A desktop robot arm stands on a base of two flat layers, screwed to a bench. This part is the upper layer. Datum is the arm's waist axis, x forward, y left.

- A drum with an octagonal foot, 131 mm across flats, stands on the datum. M3 screws from below hold it at (±37.8, ±37.8).
- An electronics box, 83 mm wide, stands from x = -73 to -167.5, with M3 screws at (-93.5, ±39) and (-151.5, ±39).
- A key must reach screw heads from below at (8, ±11), (-32, ±11), (-124.5, 17.5) and (-156.5, 17.5).
- Leads drop from the box at x = -86, run in a 16 mm wide channel in the lower layer, and rise into the drum at x = -48. Their plugs measure 9.5 x 3.8 mm.
- M4 screws go through both layers into the bench.
- The arm tilts the base with up to 4.1 N m.
- Room: 280 x 180 mm. Indoors, 120 a year.

Everything here is an outline with holes, so I rout it from 3 mm ABS sheet with a 2 mm cutter, which fits the 1 mm inner corners. A laser would melt the edges of ABS and give off hydrogen cyanide. It needs no mould or die, and eight screws tie it to the bench, so metal would only add mass and cost.

The outline follows what stands on it: an octagon 153 mm across flats round the drum, and a tail 107 mm wide to x = -170 for the box. Six bench holes of 4.5 mm sit in the octagon's corners, where the drum leaves room, and two beside the box. The side pairs are 141 mm apart, so 4.1 N m pulls one side up with 29 N. The thinnest web, at the tail's cut corners, is 2.3 mm.

Two ports of 16 x 16 mm let the leads down and up with their plugs on. The 22 mm of sheet between them roofs the channel. Six 6 mm holes pass the key.

CAD program (CadQuery, mm):

```python
"""Base plate."""

from math import cos, radians, sin
import cadquery as cq

CLEAR = {2: 2.4, 2.5: 2.9, 3: 3.4, 4: 4.5, 5: 5.5}  # clearance holes
SHEET = 3
SERVO_L = 46.5
SERVO_NOSE = 11.25
SERVO_MID = SERVO_NOSE - SERVO_L / 2
CORNER_HOLES = [(SERVO_MID + x, y) for x in (20, -20) for y in (11, -11)]
PLATE_FLATS, PLATE_TAIL, PLATE_WIDE, PLATE_CORNER = 153, -170, 107, 19
BENCH_PCD, BENCH_HOLE, BENCH_REAR = 152.5, 4.5, (-150, 48)
ACCESS_HOLE = 6
CABLE_PORTS, PORT = (-86, -48), (16, 16)  # the bus dives under the deck between box and drum
RING_PCD_OUT = 107
COLUMNS = [(x, y) for x in (-93.5, -151.5) for y in (39, -39)]
ADAPTER_AT = (-140.5, 17.5)
ADAPTER_HOLES = (16, -16)


def polar(radius, angles):
    return [(radius * cos(radians(a)), radius * sin(radians(a))) for a in angles]


def mirrored(half):
    """A closed outline from its half above the x axis."""
    return half + [(x, -y) for x, y in reversed(half)]


DIAGONALS = (45, 135, 225, 315)
RING_OUTER_HOLES = polar(RING_PCD_OUT / 2, DIAGONALS)
BENCH_ANGLES = [22.5 + 45 * k for k in range(-3, 3)]
ADAPTER_SCREWS = [(ADAPTER_AT[0] + x, ADAPTER_AT[1]) for x in ADAPTER_HOLES]


def deck():
    """Both layers of the base: an octagon with a tail for the box, and the holes that they share."""
    tail = (
        cq.Workplane("XY")
        .polyline(mirrored([(0, PLATE_WIDE / 2), (PLATE_TAIL + PLATE_CORNER, PLATE_WIDE / 2), (PLATE_TAIL, PLATE_WIDE / 2 - PLATE_CORNER)]))
        .close()
        .extrude(SHEET)
    )
    return (
        cq.Workplane("XY")
        .polygon(8, PLATE_FLATS, circumscribed=True)
        .extrude(SHEET)
        .union(tail)
        .edges("|Z")
        .fillet(1)
        .pushPoints(polar(BENCH_PCD / 2, BENCH_ANGLES) + mirrored([BENCH_REAR]))
        .circle(BENCH_HOLE / 2)
        .cutBlind(SHEET)
        .pushPoints(RING_OUTER_HOLES + COLUMNS)
        .circle(CLEAR[3] / 2)
        .cutBlind(SHEET)
        .pushPoints(CORNER_HOLES + ADAPTER_SCREWS)
        .circle(ACCESS_HOLE / 2)
        .cutBlind(SHEET)  # a key reaches the screws of waist servo and adapter
    )


ports = (
    cq.Workplane("XY")
    .pushPoints([(x, 0) for x in CABLE_PORTS])
    .rect(*PORT)
    .extrude(SHEET)
    .edges("|Z")
    .fillet(2)
)
plate = deck().cut(ports)

result = plate
```
